The front bearing of a fan motor sits in the end of a fixed tube, open towards the turning rotor. Something has to keep dirt and stray spray off it.

- The part turns with the shaft at 2,970 rpm.
- Seat on the shaft: a step 24.08 mm in diameter and 1 mm long, between a 27 mm collar and the rotor's 32 mm hub.
- The tube's end is 53.6 mm outside and lies 3 mm behind the collar's front face. The bearing in it is 47 mm outside.
- The fixed coil former begins at 62 mm diameter; no contact.
- Temperature near the bearing: up to about 108 °C.
- It must not upset the balance.
- One per motor, 3,000 a year.

A flat washer is enough, because it only has to cover the tube's end. It is die cut from 1 mm PET sheet: even thickness keeps it balanced, and a matched punch and die, which holds the bore within ±0.05 mm, is soon paid for at 3,000 a year. A steel-rule die would be cheaper, but it cuts only to about ±0.2 mm, too coarse for the press on the shaft. The sheet must be crystalline, heat-set PET: the common amorphous kind softens at about 75 °C.

The outside is 56 mm, which overlaps the tube's edge by 1.2 mm all round and stays 3 mm clear of the coil former. Dirt that lands on it is thrown outward, past the tube.

The bore is 24 mm on a 24.08 mm step, a light press that holds the disc during assembly. After that the collar and hub trap it on both faces, so it can't wander even if the plastic relaxes. Its behaviour after long heat at 108 °C is still to be tested.

The model, in OpenSCAD:

```openscad
// Inner disc.

$fn = 192;

slinger_d = 56;
slinger_bore = 24;
slinger_t = 1;

eps = 0.01;

difference() {
    cylinder(d = slinger_d, h = slinger_t);
    translate([0, 0, -eps])
        cylinder(d = slinger_bore, h = slinger_t + 2 * eps);
}
```
